Something soft must stop a cryopump's driving piston before it strikes steel at the top of each stroke, 144 times a minute. The piston, 37.8 mm outside with a 20.2 mm hole, rises round a fixed 20 mm nose towards a flat flange, pressed by up to 570 N of gas force and landing at an estimated 0.12 m/s at most. Gas above it must still escape outward, through a gallery that occupies the first 1.5 mm below the flange and starts at the 39.6 mm cylinder mouth. The space is dry helium near room temperature; one is fitted in each of 300 pumps a year.

Polyurethane withstands repeated blows better than most rubbers, and a flat washer needs no mould: it is cut from 2 mm sheet. Its 20 mm hole fits the nose, and it is glued under the flange so that it cannot follow the piston down.

The thickness keeps the gas path open. With 2 mm of rubber the piston's top stops 0.5 mm below the gallery's lower edge, less whatever the rubber yields, so the last gas can still leave.

The outside is 32 mm. The piston then bears on the ring between 20.2 and 32 mm, 484 mm², and 570 N makes 1.2 MPa, which is light for this rubber. Outside the washer nearly 4 mm stays free to the cylinder's mouth for the gas. How it lasts over tens of millions of blows has to be tested.

The model, in CadQuery:

```python
"""Bumper."""

import cadquery as cq

NOSE_D = 20
BUMPER_D = 32
BUMPER_T = 2

result = (
    cq.Workplane("XY")
    .circle(BUMPER_D / 2)
    .circle(NOSE_D / 2)
    .extrude(BUMPER_T)
)
```
